This cover closes a floor robot. Datum: floor under the body's centre, x forward, z up; mm.
- Chassis: rim radius 159.2 at z 18. Posts to z 60, 3.2 holes in 6.6 rings: (111, ±59), (-6, ±148), (-100, ±70).
- Lid and front panel: disc radius 154, underside z 76; panel's ribs to z 73, lid's to z 74.6. Panel's 5 mm screw posts, to z 70: (66, ±67.2), (66, ±96.8), (136, ±42).
- Lid's hinge pins, 3 x 30: (72, ±82, 71); arms 20 wide swing at radius 17.
- Bin: lifts out, x -70 to 44, y ±73; catches (-70, ±33), (44, 0); rib (-45, 77).
- Bumper, ahead of x 14: inner radius 156.6 at z 73, about x 3; moves 3 back, and there 1.5 sideways.
- Tank, behind x -38: crest z 43, falling to z 36 at y ±157.
- Rear grille: 142 wide at z 63.5, 164 at z 47.5.
- Left switch panel, 46 x 21, at 118 degrees and z 60; touch board 44 x 34 at x 117.5; 8 mm lid latch at x -146.
- 60,000 a year.

The shell is mostly a deck with a skirt, so one ABS moulding does it. The outer wall is 2.3 mm thick up to the deck and leans in by 0.6 degrees. The rim above is up to 4.4 mm thick, so it cools last and may sink on its outer face.

The 2 mm deck lies at z 71 to 73, where the panel's ribs stand. Behind the bumper, the wall rises to z 77.5 round a recess of radius 154.6, which leaves 0.6 mm round the disc. Ahead of x 8.5 the wall steps in to radius 153.5 at the deck, and ahead of x 14 its lower edge rises to z 68.5. The bumper at full sideways float still clears it by 1.6 mm.

The bin's opening has 1 mm of room, bays for the catches and a short skirt that stiffens its edge. Six bosses hang from the deck into the chassis's rings, so they locate the shell before the screws go in from below. Open-topped cradles take the hinge pins. At the rear, the wall arches to z 47.5 over the tank.

CAD program (build123d, mm):

```python
"""Upper shell."""

from functools import cache
from math import radians, tan
from build123d import *

WALL = 2
DRAFT = 1
DEEP_DRAFT = 0.6  # polished walls deeper than 15
SMALL_PILOT, SMALL_CLEAR, SMALL_BOSS = 1.75, 2.5, 5  # for 2.2 thread-forming screws
LARGE_PILOT = 2.4
LARGE_BOSS = 6.4
SIDES = (-1, 1)  # right, left
RADIUS = 159.5
SKIN = 2.3
UNDER_Z, FLOOR_Z = 12, 14  # faces of the chassis floor
FOOT_Z = 18  # lower edge of the shell's wall and of the bumper
DECK_UNDER, DECK_Z = 71, 73  # deck below the lid
RIM_R, RIM_Z, RIM_EDGE, RIM_FACET = 154.6, 77.5, 1.8, (1.1, 4.2)  # under its chamfer the rim has a steep facet, so wide and so high
SHELL_END = 8.5
SKIRT_R, SKIRT_Z = 154.1, 68.5  # inner wall behind the bumper
TOUCH_X = 117.5
TOWERS = [(x, side * y) for x, y in ((111, 59), (-6, 148), (-100, 70)) for side in SIDES]
TOWER_Z = 60
GRILLE_FOOT, GRILLE_HEAD, GRILLE_TOP = 82, 71, 63.5
SWITCH_ANGLE = 118
SWITCH_Z = 60
HINGE_X = 72
HINGE_Y = 82
HINGE_Z = 71
HINGE_W = 20
HINGE_PIN_L = 30
PANEL_SCREWS = [(x, side * y) for x, y in ((66, HINGE_Y - 14.8), (66, HINGE_Y + 14.8), (136, 42)) for side in SIDES]  # two flank each hinge's stop
PANEL_SEAT = 68
LATCH_X = -146
TRAVEL = 3
BUMPER_END = 11
HORN_X = -38
ARCH = ((100, 47.5), (157, 37.5))  # the shell's edge over the tank, as seen from behind
ROOF_UNDER = 47.5
BIN_X = (-70, 44)
BIN_Y = 73
BIN_R = 10
THUMB_TAB = 5.2
CLICK_Y = 33
CLICKS = [(BIN_X[0], side * CLICK_Y, -1) for side in SIDES] + [(BIN_X[1], 0, 1)]  # x, y and outward sense of the bin's catches
KEY_RIB = (-45, BIN_Y + 4)
TOUCH_BOARD = (44, 34)
ADD, CUT, COMMON = Mode.ADD, Mode.SUBTRACT, Mode.INTERSECT


def lean(height, draft=DEEP_DRAFT):
    return height * tan(radians(draft))


def span(x0, x1, y0, y1, r=0, mode=ADD):
    """A rectangle between these limits, in the open sketch."""
    with Locations(((x0 + x1) / 2, (y0 + y1) / 2)):
        if r:
            RectangleRounded(abs(x1 - x0), abs(y1 - y0), r, mode=mode)
        else:
            Rectangle(abs(x1 - x0), abs(y1 - y0), mode=mode)


def rise(plan, z0, z1, draft=DRAFT, mode=ADD):
    """Extrudes a plan from z0, where its sizes hold, to z1; the walls lean in by the draft."""
    way, solids = Vector(0, 0, z1 - z0), []
    for face in plan.faces():
        prism = Solid.extrude(face.moved(Location((0, 0, z0))), way)
        sides = [f for f in prism.faces() if abs(f.normal_at().Z) < 0.5]
        solids.append(prism.draft(sides, Plane((0, 0, z0), z_dir=way), draft) if draft else prism)
    add(solids, mode=mode)


def pad(x0, x1, y0, y1, z0, z1, r=0, draft=DRAFT, mode=ADD, both=False):
    """A drafted block; both: also its mirror image across the centre line."""
    with BuildSketch() as plan:
        for side in SIDES if both else (1,):
            span(x0, x1, side * y0, side * y1, r)
    rise(plan.sketch, z0, z1, draft, mode)


def post(places, d, z0, z1, draft=DRAFT, mode=ADD):
    """Drafted round posts, d across at z0."""
    height, planes = abs(z1 - z0), [Plane((x, y, z0), z_dir=(0, 0, z1 - z0)) for x, y in places]
    add([Solid.make_cone(d / 2, d / 2 - lean(height, draft), height, p) if draft else Solid.make_cylinder(d / 2, height, p) for p in planes], mode=mode)


def bore(places, d, z0, z1, draft=0, lead=0):
    """Cored holes that open at z0, with a lead-in there."""
    post(places, d, z0, z1, draft, CUT)
    if lead:
        post(places, d + 2 * lead, z0, z0 + (lead if z1 > z0 else -lead) * 1.2, 45, CUT)


def boss(places, z0, z1, depth=None, large=False):
    """Screw bosses from z0 to z1, cored from z1."""
    post(places, LARGE_BOSS if large else SMALL_BOSS, z0, z1)
    floor = z0 if depth is None else z1 + (depth if z0 > z1 else -depth)
    bore(places, LARGE_PILOT if large else SMALL_PILOT, z1, floor, DEEP_DRAFT if large else 0, 0.3)


def turned(points, mode=ADD):
    """Revolves a profile of (radius, z) about z."""
    with BuildSketch(Plane.XZ) as profile:
        Polygon(*points, align=None)
    revolve(profile.sketch, Axis.Z, mode=mode)


CENTRE = [(0, 0)]


def shell_plan(inset=0.0):
    with BuildSketch() as plan:
        Circle(RADIUS - inset)
        span(SHELL_END - inset, 200, -200, 200, mode=CUT)
        Circle(SKIRT_R - inset)
    return plan.sketch


def rim_edges(inner):
    """Chamfers on both edges of the top rim, and the facet that runs round under the outer one."""
    top, (width, height) = RADIUS - lean(RIM_Z - FLOOR_Z), RIM_FACET
    turned([(top - width, RIM_Z), (top + width, RIM_Z), (top + width, RIM_Z - 2 * height)], CUT)
    turned([(top - RIM_EDGE - 1, RIM_Z + 1), (top + 1, RIM_Z + 1), (top + 1, RIM_Z - RIM_EDGE - 1)], CUT)
    turned([(inner - 0.5, RIM_Z - 1.1), (inner + 1.6, RIM_Z + 1), (inner - 0.5, RIM_Z + 1)], CUT)


def grille_outline(grow=0.0):
    """The grille as seen from behind."""
    with BuildSketch(Plane.YZ.offset(-120)) as outline:
        Polygon((-GRILLE_FOOT - 5 - grow, ROOF_UNDER - 7), (GRILLE_FOOT + 5 + grow, ROOF_UNDER - 7), (GRILLE_HEAD + grow, GRILLE_TOP + grow), (-GRILLE_HEAD - grow, GRILLE_TOP + grow), align=None)
        fillet(outline.vertices().group_by(Axis.Y)[-1], 7 + grow)
    return outline.sketch


def arch_outline(drop=0.0):
    (y0, z0), (y1, z1) = ((y, z - drop) for y, z in ARCH)
    with BuildSketch(Plane.YZ) as outline:
        with BuildLine():
            Polyline((-y1, z1), (-190, z1), (-190, 0), (190, 0), (190, z1), (y1, z1))
            for side in SIDES:
                TangentArc((side * y0, z0), (side * y1, z1), tangent=(side, 0))
            Line((-y0, z0), (y0, z0))
        make_face()
    return outline.sketch


@cache
def make_upper_shell():
    with BuildPart() as arch:  # the tank slides in under this edge
        extrude(arch_outline(), amount=-170)
        pad(-180, HORN_X + 1, -180, 180, UNDER_Z, 60, mode=COMMON)
    with BuildPart() as shell:
        rise(shell_plan(), FLOOR_Z, RIM_Z, DEEP_DRAFT)
        rise(shell_plan(SKIN), FLOOR_Z, DECK_UNDER, DEEP_DRAFT, CUT)
        bore(CENTRE, 2 * RIM_R, RIM_Z, DECK_Z, DRAFT)
        rim_edges(RIM_R)
        bore(CENTRE, 2 * RADIUS + 2, UNDER_Z, FOOT_Z)
        pad(BUMPER_END + TRAVEL, 200, -200, 200, UNDER_Z, SKIRT_Z, draft=DEEP_DRAFT, mode=CUT)
        add(arch.part, mode=CUT)
        extrude(grille_outline(), amount=-50, mode=CUT)
        with Locations(Rot(0, 0, SWITCH_ANGLE)):
            pad(145, 170, -18.5, 18.5, 30, SWITCH_Z + 8, mode=CUT)

        with BuildSketch() as opening:  # for the bin, with bays for its latches and its key rib
            span(BIN_X[0] - 1, BIN_X[1] + 1, -BIN_Y - 1, BIN_Y + 1, BIN_R + 1)
            for x, y, way in CLICKS:
                span(x, x + way * (THUMB_TAB + 1.3 if way > 0 else 4), y - 12, y + 12)
            span(KEY_RIB[0] - 2.5, KEY_RIB[0] + 2.5, 0, KEY_RIB[1] + 1)
        with BuildSketch() as skirt:
            span(BIN_X[0] - 2.8, BIN_X[1] + 2.8, -BIN_Y - 2.8, BIN_Y + 2.8, BIN_R + 2.8)
        rise(skirt.sketch, DECK_UNDER, 64.3)
        rise(opening.sketch, 64, DECK_Z, DEEP_DRAFT, CUT)

        post(PANEL_SCREWS, 9.6, DECK_UNDER, PANEL_SEAT)
        cradle_y, slot_y = HINGE_PIN_L / 2 + 2, HINGE_W / 2 + 0.4
        pad(HINGE_X - 3.4, HINGE_X + 3.4, HINGE_Y - cradle_y, HINGE_Y + cradle_y, DECK_UNDER, HINGE_Z - 3.4, both=True)  # cradles of the hinge pins
        pad(53, HINGE_X + 5, HINGE_Y - slot_y, HINGE_Y + slot_y, 66, DECK_Z, draft=0, mode=CUT, both=True)
        for side in SIDES:
            with BuildSketch(Plane.XZ.offset(side * HINGE_Y)) as cradle:
                with Locations((HINGE_X, HINGE_Z + 2)):
                    SlotCenterToCenter(4, 3.2, rotation=90)
            extrude(cradle.sketch, amount=HINGE_PIN_L / 2 + 0.3, both=True, mode=CUT)

        boss(TOWERS, DECK_UNDER, TOWER_Z, large=True)
        bore(PANEL_SCREWS, SMALL_BOSS + 0.6, DECK_Z, PANEL_SEAT + WALL, DRAFT)
        bore(PANEL_SCREWS, SMALL_CLEAR, PANEL_SEAT, PANEL_SEAT + WALL)
        with Locations((TOUCH_X, 0)):
            pad(-TOUCH_BOARD[0] / 2 - 1, TOUCH_BOARD[0] / 2 + 1, -TOUCH_BOARD[1] / 2 - 1, TOUCH_BOARD[1] / 2 + 1, DECK_UNDER, DECK_Z, 3, 0, CUT)
        post([(LATCH_X, 0)], 11.5, DECK_UNDER, 66)
        bore([(LATCH_X, 0)], 8.1, DECK_Z, 66, lead=0.3)
    return shell.part


result = make_upper_shell()
```
